Twelve of these in every servo motor, 1.2 million a year, join the ends of the coils to a circuit board. Heights count from the top of the plastic rim that is moulded round the foot: the rim offers 1.8 mm of depth and 0.75 mm from the pin's axis to its inner side, 0.16 mm wire is wrapped and soldered in the first 0.6 mm above it, and a board with 1 mm holes lies from 1.2 to 2.2 mm and is soldered on its upper face. A pin carries up to 1.5 A at about 110 °C, must resist the pull of the winding wire, and is finally cast in resin.

At over a million a year, a plain round part headed from wire wastes no metal. Brass C260 heads well and carries the current easily: 1.5 A through a 0.8 mm pin is 3 A/mm².

That diameter also leaves 0.1 mm all round in the board's hole for solder. The pin is 4.42 mm long: 1.8 mm in the plastic, and the rest up through the board with 0.4 mm proud for the joint.

A smooth pin could be drawn out by the winding wire, so a collar is upset 0.6 mm from the foot. It is only 1 mm across, which keeps 0.25 mm of plastic on the rim's inner side. Both ends are tapered by 0.1 mm, so the board finds all twelve pins. Tin over nickel keeps them solderable.

The model, in OpenSCAD:

```openscad
// Terminal pin. Origin: the middle of its foot, 1.8 below the top of the plastic rim; z points toward the board.

$fn = 96;

STACK_AT = 12.8;
LAMINATIONS = 81;
LAMINATION_T = 0.35;  // with its varnish; the stack is picked to height within one sheet, and cured under pressure
INSULATOR_H = 3.4;
PIN_D = 0.8;
PIN_COLLAR_D = 1;
PIN_DEPTH = 1.8;
PIN_TIP = 0.1;
PIN_PROUD = 0.4;
CONTACT_AT = 47;
CONTACT_T = 0.46;
STACK_L = LAMINATIONS * LAMINATION_T;
STACK_END_AT = STACK_AT + STACK_L;
PIN_AT = STACK_END_AT + INSULATOR_H - PIN_DEPTH;
PAD_AT = CONTACT_AT - CONTACT_T / 2;

// A pointed pin with an upset collar, which anchors it in the moulding.
module pin(length, collar_at) {
    r = PIN_D / 2;
    bulge = (PIN_COLLAR_D - PIN_D) / 2;
    rotate_extrude()
        polygon([
            [0, 0],
            [r - PIN_TIP, 0],
            [r, PIN_TIP],
            [r, collar_at - 2 * bulge],
            [r + bulge, collar_at - bulge],
            [r + bulge, collar_at + bulge],
            [r, collar_at + 2 * bulge],
            [r, length - PIN_TIP],
            [r - PIN_TIP, length],
            [0, length]
        ]);
}

pin(length = PAD_AT + PIN_PROUD - PIN_AT, collar_at = PIN_DEPTH / 3);
```
